If its chain breaks, a lift carriage with a film reel must catch itself on a slotted wall. Design the catch. It needs no power and must stay out of the wall in normal running.

Datum is its pivot, a 12 mm shoulder screw in the carriage. The wall's face is 45 mm ahead; it is 3 mm of mild steel, with slots 11 wide and 35 high every 50 mm. A second 12 mm screw, 35 mm above the pivot, is the stop for both ends of the swing. The screws' shoulders leave 11 mm of width for the part and shims.

A small spring, hooked to a 3 mm pin in the part 18 mm behind the pivot, pulls that pin down with 0.7 N. In free fall this alone must throw the catch in.

The slot's edge crushes at about 14 kN. 150 a year.

In normal running, weight must beat the spring's 0.7 × 18 = 13 N·mm. I put the tooth on the wall's side, so the centre of mass is about 10 mm ahead of the pivot. The part weighs 2 N, which gives 20 N·mm. In a fall the weight vanishes and the spring wins.

It swings 14 degrees, set by a curved slot round the stop screw. At rest the tip is 5 mm from the wall; swung in, it passes 4 mm beyond the sheet. The tooth's underside is cut at 14 degrees and so lands level on the slot's edge. The load acts 46.5 mm ahead of the pivot and drives the tooth further in, against the stop.

The stop takes 14 × 46.5/35 = 18.6 kN and the pivot 23 kN. Bending is worst in the 31 mm neck between tooth and pivot: 14 kN × 35 mm / 1,280 mm³ = 383 MPa, where S235 would yield. Wear plate of 450 HB, 8 mm thick, holds it and keeps the tooth sharp while the wall crushes. The laser cuts it flat; only the pin's hole is reamed.

The part in CadQuery (millimetres):

```python
"""Catch pawl."""

import math
import cadquery as cq

TIGHT = 0.02
PAWL_T = 8
CATCH_STOP = 35
CATCH_SWING = 14
CATCH_PINS = ((18, 0), (18, -45))
CATCH_PIN_D = 3
CATCH_PIVOT_D = 12


def polar(r, angle):
    return r * math.cos(math.radians(angle)), r * math.sin(math.radians(angle))


# Fall catch, drawn about its pivot. Its own weight holds it back against a spring of 0.6 times that moment. In a fall it is weightless,
# and the spring throws its tooth into the partition's slots: the carriage stops within 100.
# The third number of each corner is its radius.
corners = [(-40, -55, 1), (-24, -51, 4), (2, -14, 10), (24, -9, 6), (24, 7, 6), (13, 14, 6), (13, CATCH_STOP + 13, 12), (-23, CATCH_STOP + 11, 12), (-20, 8, 20), (-39, -20, 20)]
pawl = cq.Workplane("XY").polyline([(x, y) for x, y, r in corners]).close().extrude(PAWL_T)
for x, y, r in corners:
    pawl = pawl.edges("|Z").edges(cq.selectors.NearestToPointSelector((x, y, PAWL_T / 2))).fillet(r)

# Arc slot for the stop
slot_r = (CATCH_PIVOT_D + 0.4) / 2
inner, outer = CATCH_STOP - slot_r, CATCH_STOP + slot_r
start, middle, end = 90, 90 + CATCH_SWING / 2, 90 + CATCH_SWING
end_x, end_y = polar(CATCH_STOP, end)
cap_x, cap_y = polar(slot_r, end + 90)
slot = (
    cq.Workplane("XY")
    .moveTo(0, inner)
    .threePointArc((slot_r, CATCH_STOP), (0, outer))
    .threePointArc(polar(outer, middle), polar(outer, end))
    .threePointArc((end_x + cap_x, end_y + cap_y), polar(inner, end))
    .threePointArc(polar(inner, middle), (0, inner))
    .close()
    .extrude(PAWL_T)
)
pivot = cq.Workplane("XY").circle(CATCH_PIVOT_D / 2 + 0.25).extrude(PAWL_T)
pin = cq.Workplane("XY").center(*CATCH_PINS[0]).circle((CATCH_PIN_D - TIGHT) / 2).extrude(PAWL_T)

result = pawl.cut(slot).cut(pivot).cut(pin)
```
